This shaft takes the drive for a robot's last axis from the elbow to the wrist, inside a rotating tube.

Positions in mm from the rear face of the driving gear's hub:
- 0 to 21: gear hub, bore 14.98, shrunk on over a 5 × 5 × 20 key, and held by an M6 end screw.
- 22 to 29: bearing, 15 mm bore.
- 31 to 93: passage 20 mm wide; beyond it the tube's bore is 34.
- 508 to 515: steady bearing, 17 mm bore, slid on from the rear and bonded. A rubber ring, 30 × 34 × 11, holds it in the tube.
- 990 to 1036: coupling, bore 14.98, with the same key. This shaft fills its rear half; the next shaft's bearing is at 1040.
- 24.5 N·m at peak, reversing; up to 1900 rpm.
- The maker's lathe doesn't take work a metre long. 400 a year.

Whirling sets the diameter more than torque does. A 17 mm steel bar over the whole 1015 mm between end bearings would whirl near 2000 rpm. With the steady bearing the longest span is about 529 mm, and on a rigid seat that speed would rise above 7000. The rubber ring and the tube give, so it lies lower, but 110 N/mm at the seat is enough for 3800 rpm, twice the top speed. With moduli of 3 and 1 MPa the ring has about π × 16 × 7 × (3 + 1) / 2 = 700 N/mm under the 7 mm wide bearing. The 40 mm tube has about 500 at rest, but would itself whirl near 5750 rpm, which leaves 500 × (1 − (3800 / 5750)²) = 280 at 3800 rpm: together 200.

The body is 16.95 mm, so the steady bearing slides along it to its place, and the bar still clears the 20 mm passage. Both ends step down to 15 mm for hub, bearing and coupling. Even the 12 mm core left beside a keyseat sees only 16 × 24 500 / (π × 12³) = 72 MPa, well within 42CrMo4.

At 1012 mm it is too long for the lathe, so the journals and keyseats are milled on a long table and the fits ground. The keyseats are open at the shaft's ends. Each end stops 0.3 mm short, so that the end screw clamps the hub, and the two shafts don't touch in the coupling.

The part in build123d (millimetres):

```python
"""Drive shaft, along z toward the wrist. The rear face of the gear's hub, from which the brief measures, lies at z = 92."""

import math
from typing import NamedTuple
from build123d import *

FOREARM = 1295
FLIP = Rot(180, 0, 0)
RIGHT = Rot(90, 0, 0)
LEAD = 0.5  # lead-in chamfer
LIP_LEAD = (2, 4.5)  # the cone on a shaft that enters a lip seal, DIN 3760: a side, and long
ORING_RAMP = 30
HUB_L = 21
HUB_RING_T = 1
END_GAP = 0.3  # by which a shaft ends short of its hub
PITCH = {3: 0.5, 4: 0.7, 5: 0.8, 6: 1, 8: 1.25, 10: 1.5, 12: 1.75, 16: 2, 20: 2.5}
KEYS = {14: (5, 5, 3), 15: (5, 5, 3), 20: (6, 6, 3.5), 24: (8, 7, 4), 35: (10, 8, 5)}  # DIN 6885: shaft: width, height, depth in the shaft


class Cut(NamedTuple):
    """A machined feature. Its mouth lies at `at`, whose z points out of the metal.

    drill, tap, ream: holes. spot: a flat-bottomed counterbore. round: a milled circle. seat: a bore that fits, with a lead-in. lead: the lead-in alone.
    ramp: the longer lead-in for an O-ring.
    flat: a milled rectangle `size` with corners of diameter d. rim: a band d wide inside the outline `size`. core: the hole that is cast there.
    back: the far face of a flange, cut by a disc outside the circle d, or inside the rectangle `size`; its z points into the flange.
    """

    kind: str
    at: Location
    d: float
    depth: float
    core: float = 0
    size: tuple = ()
    point: float = 140


class Turned(NamedTuple):
    """A round piece: steps (diameter, from, to) along z. The edge at z = nose leads into a lip seal; `bell` rounds the bore's mouths."""

    outside: list
    inside: list = []
    grooves: list = []
    nose: float = None
    bell: float = 0


def oblong(w, h, r=0, x=0, y=0):
    return [(x - w / 2, y - h / 2, r), (x + w / 2, y - h / 2, r), (x + w / 2, y + h / 2, r), (x - w / 2, y + h / 2, r)]


def inset(outline, by):
    """An anticlockwise outline with its sides moved inward."""
    moved = []
    for before, here, after in zip(outline[-1:] + outline[:-1], outline, outline[1:] + outline[:1]):
        a, b = ((Vector(*q[:2]) - Vector(*p[:2])).normalized().rotate(Axis.Z, 90) for p, q in ((before, here), (here, after)))
        corner = Vector(*here[:2]) + (a + b) * (by / (1 + a.dot(b)))
        moved.append((corner.X, corner.Y, *(max(r - by, 5) for r in here[2:])))
    return moved


BEARINGS = {"6202": (15, 35, 11), "6902": (15, 28, 7), "6903": (17, 30, 7), "6808": (40, 52, 7), "6813": (65, 85, 10)}
SHAFT_D = 15
COUPLING_Z = (167, 213)
GEAR_PLANES = {"J6": 92, "J5": 112}  # rear faces, along the forearm
SHAFT_ENDS = (GEAR_PLANES["J6"] + END_GAP, FOREARM - sum(COUPLING_Z) / 2 - END_GAP)
SHAFT_BEARING_X = GEAR_PLANES["J6"] + HUB_L + HUB_RING_T
SHAFT_BODY = (BEARINGS["6903"][0] - 0.05, SHAFT_BEARING_X + BEARINGS["6902"][2], FOREARM - COUPLING_Z[1])
SMALL_KEY = 20


def outline_face(corners, at=Location()):
    """A face inside straight sides and rounded corners."""
    runs = []
    for before, here, after in zip(corners[-1:] + corners[:-1], corners, corners[1:] + corners[:1]):
        p, r = Vector(*here[:2]), here[2] if len(here) > 2 else 0
        a, b = (Vector(*before[:2]) - p).normalized(), (Vector(*after[:2]) - p).normalized()
        half = math.radians(a.get_angle(b)) / 2
        runs.append([p + a * (r / math.tan(half)), p + (a + b).normalized() * (r / math.sin(half) - r),
                     p + b * (r / math.tan(half))] if r else [p])
    sides = []
    for run, following in zip(runs, runs[1:] + runs[:1]):
        if len(run) == 3:
            sides.append(Edge.make_three_point_arc(*run))
        if (following[0] - run[-1]).length > 1e-6:
            sides.append(Edge.make_line(run[-1], following[0]))
    return at * Face(Wire(sides))


def prism(corners, z0, z1, at=Location()):
    return at * Solid.extrude(outline_face(corners, Pos(0, 0, z0)), (0, 0, z1 - z0))


def rod(d, z0, z1, at=Location()):
    return at * Solid.make_cylinder(d / 2, z1 - z0, Plane((0, 0, z0)))


def spun(corners, at=Location()):
    """An outline in radius and z, revolved about z."""
    return at * Solid.revolve(outline_face(corners, RIGHT), 360, Axis.Z)


def tap_drill(m):
    return round(m - PITCH[m] + 0.001, 1)


def drilled(cut):
    """Diameter and depth of the drill that goes first."""
    if cut.kind == "tap":
        return tap_drill(cut.d), cut.depth + 1.6 * PITCH[cut.d]
    return (cut.d - 0.3, cut.depth + 1) if cut.kind == "ream" else (cut.d, cut.depth)


def cutter(cut):
    """The metal that a Cut takes away."""
    r, depth = cut.d / 2, cut.depth
    if cut.kind == "back" and not cut.size:
        return rod(2 * cut.d, -depth, 0, cut.at) - rod(cut.d, -depth, 0, cut.at)
    if cut.kind in ("flat", "back"):
        return prism(oblong(*cut.size, r), -depth, 0, cut.at)
    if cut.kind == "rim":
        return prism(cut.size, -depth, 0, cut.at) - prism(inset(cut.size, cut.d), -depth, 0, cut.at)
    if cut.kind in ("lead", "ramp"):
        flare = depth * math.tan(math.radians(ORING_RAMP)) if cut.kind == "ramp" else depth
        return spun([(0, 0), (r + flare, 0), (r, -depth), (0, -depth)], cut.at)
    if cut.kind == "seat":
        return spun([(0, 0), (r + LEAD, 0), (r, -LEAD), (r, -depth), (0, -depth)], cut.at)
    if cut.kind in ("round", "spot"):
        return rod(cut.d, -depth, 0, cut.at)
    d, deep = drilled(cut)
    pilot = [(d / 2, -depth), (d / 2, -deep)] if deep > depth else []
    return spun([(0, 0), (r, 0), (r, -depth), *pilot, (0, -deep - d / 2 / math.tan(math.radians(cut.point / 2)))], cut.at)


def machine(cuts):
    """Takes the cuts out of the part that is being built."""
    for kinds in (("round", "flat", "rim", "back"), ("seat",), ("spot", "lead", "ramp"), ("drill", "tap", "ream")):
        if tools := [cutter(cut) for cut in cuts if cut.kind in kinds]:
            add(tools, mode=Mode.SUBTRACT)


def stepped(steps, out, nose=None, lead=LEAD):
    """Radius and z along steps, with a lead-in on each edge. out: 1 for a shaft, -1 for a bore."""
    line = []
    for k, (d, z0, z1) in enumerate(steps):
        r = d / 2
        first = k == 0 or steps[k - 1][2] < z0 or out * (d - steps[k - 1][0]) > 2 * LEAD
        last = k == len(steps) - 1 or steps[k + 1][1] > z1 or out * (d - steps[k + 1][0]) > 2 * LEAD
        (deep0, long0), (deep1, long1) = (LIP_LEAD if z == nose else (lead, lead) for z in (z0, z1))
        line += [(r - out * deep0, z0), (r, z0 + long0)] if first else [(r, z0)]
        line += [(r, z1 - long1), (r - out * deep1, z1)] if last else [(r, z1)]
    return line


def bores(steps):
    """The steps of a bore, parted where metal stands between them."""
    gap = next((k for k in range(1, len(steps)) if steps[k - 1][2] < steps[k][1]), None)
    return [steps[:gap], steps[gap:]] if gap else [steps] * bool(steps)


def about_axis(line):
    return spun([(0, line[0][1]), *line, (0, line[-1][1])])


def turned(piece, cuts=()):
    with BuildPart() as part:
        add(about_axis(stepped(piece.outside, 1, piece.nose)))
        for bore in bores(piece.inside):
            add(rod(*bore[0]) if piece.bell else about_axis(stepped(bore, -1)), mode=Mode.SUBTRACT)
        if piece.bell:
            fillet(edges().filter_by(GeomType.CIRCLE).group_by(SortBy.RADIUS)[0], piece.bell)
        for d, z0, z1 in piece.grooves:
            add(rod(d + 20, z0, z1) - rod(d, z0, z1), mode=Mode.SUBTRACT)
        machine(cuts)
    return part.part


def key_at(shaft, z):
    """The floor of a keyseat on the +x side of a shaft; x runs along the shaft."""
    return Pos(shaft / 2 - KEYS[shaft][2], 0, z) * Rot(0, 90, 0)


def keyseat(shaft, length, z):
    width, _, depth = KEYS[shaft]
    return Cut("flat", key_at(shaft, z) * Pos(0, 0, depth), width, depth, size=(length, width))


def open_keyseat(end, out=1):
    """The seat of a square-ended key, open toward the shaft's end at that z."""
    return keyseat(SHAFT_D, SMALL_KEY + 2 * KEYS[SHAFT_D][0], end - out * (SMALL_KEY - KEYS[SHAFT_D][0]) / 2)


def shaft_end(at):
    return Cut("tap", at, 6, 14)


def drive_shaft_cuts():
    return [shaft_end(Pos(0, 0, SHAFT_ENDS[0]) * FLIP), open_keyseat(SHAFT_ENDS[0], -1), open_keyseat(SHAFT_ENDS[1])]


casting = turned(Turned([(SHAFT_D, *SHAFT_ENDS)])) + rod(*SHAFT_BODY)
cuts = drive_shaft_cuts()

with BuildPart() as part:
    add(casting)
    machine(cuts)

result = part.part
```
